Each of a forklift mast's two lift rams stands on one of these. Take as datum the rear outer corner of the mast rail, at the top edge of the side plate behind it: x forward, y outward, z up.

The rail fills x 0 to 120, y -50 to 0 and runs on upward. The side plate, 30 mm thick, fills y -30 to 0 behind x 0 and ends at z 0. The ram's axis is at x -62, y -30; its foot is 55 mm across, with a spigot of 24.8 mm, 18 mm long, tapped M8 across its side 10 mm below the foot.

The ram presses with up to 23 kN. Besides, the load's overhang bends the joint of plate and rail, with 62 MPa of tension along the plate's top at every pick. A fixed wall passes at y 65. The ram must come out without grinding. 300 a year, left and right.

Two jobs meet here: a seat for the ram, and a strap over a joint in tension. I laser-cut the pad from 20 mm S355 and weld it on the side plate's top. A tongue 25 mm wide runs 110 mm forward along the rail's outer face and ties the two together.

The ram's axis lies over the plate's inner face, so half its foot overhangs. That half brings 11.5 kN at about 13 mm; over the 85 mm of pad left beside the spigot's hole this gives 27 MPa.

A 25 mm hole locates the spigot. An M8 screw holds it through a 9 mm cross hole from the pad's inner edge, 36 mm from the axis. That edge carries no weld, so the screw stays reachable.

The cross hole lies at half thickness. One part turned over therefore serves both sides.

CAD program (CadQuery, mm):

```python
"""Ram pad, drawn as the left one. x runs forward from the truck's rear face, y outward from its centre line,
and z = 0 is the pad's half thickness. The brief's datum lies here at (1345, 330, -10)."""

import cadquery as cq

HEAVY = 20
RAIL_DEEP = 120  # the masts' rolled channel
CLEAR = {3: 3.4, 4: 4.5, 5: 5.5, 6: 6.6, 8: 9, 10: 11, 12: 13.5, 16: 17.5}
SPIGOT = 25
MAST_Y = 330
OUTER_X = 1405
MAST_BACK = OUTER_X - RAIL_DEEP / 2
TIE_X = 1235
RAM_X = 1283
RAM_Y = 300
RAM_PAD_IN = 36


pad = (
    cq.Workplane("XY")
    .polyline([
        (TIE_X, RAM_Y - RAM_PAD_IN),
        (MAST_BACK, RAM_Y - RAM_PAD_IN),
        (MAST_BACK, MAST_Y),
        (OUTER_X + 50, MAST_Y),
        (OUTER_X + 50, MAST_Y + 25),
        (TIE_X, MAST_Y + 25),
    ])
    .close()
    .extrude(HEAVY / 2, both=True)
    .edges("|Z and (<X or >(1,1,0))")
    .fillet(10)
)

spigot_hole = (
    cq.Workplane("XY")
    .center(RAM_X, RAM_Y)
    .circle(SPIGOT / 2)
    .extrude(HEAVY, both=True)
)
pad = pad.cut(spigot_hole)

# the ram's screw comes from the free edge, clear of all welds
screw_bore = (
    cq.Workplane("XZ", origin=(RAM_X, RAM_Y, 0))
    .circle(CLEAR[8] / 2)
    .extrude(RAM_PAD_IN)
)
pad = pad.cut(screw_bore)

result = pad
```
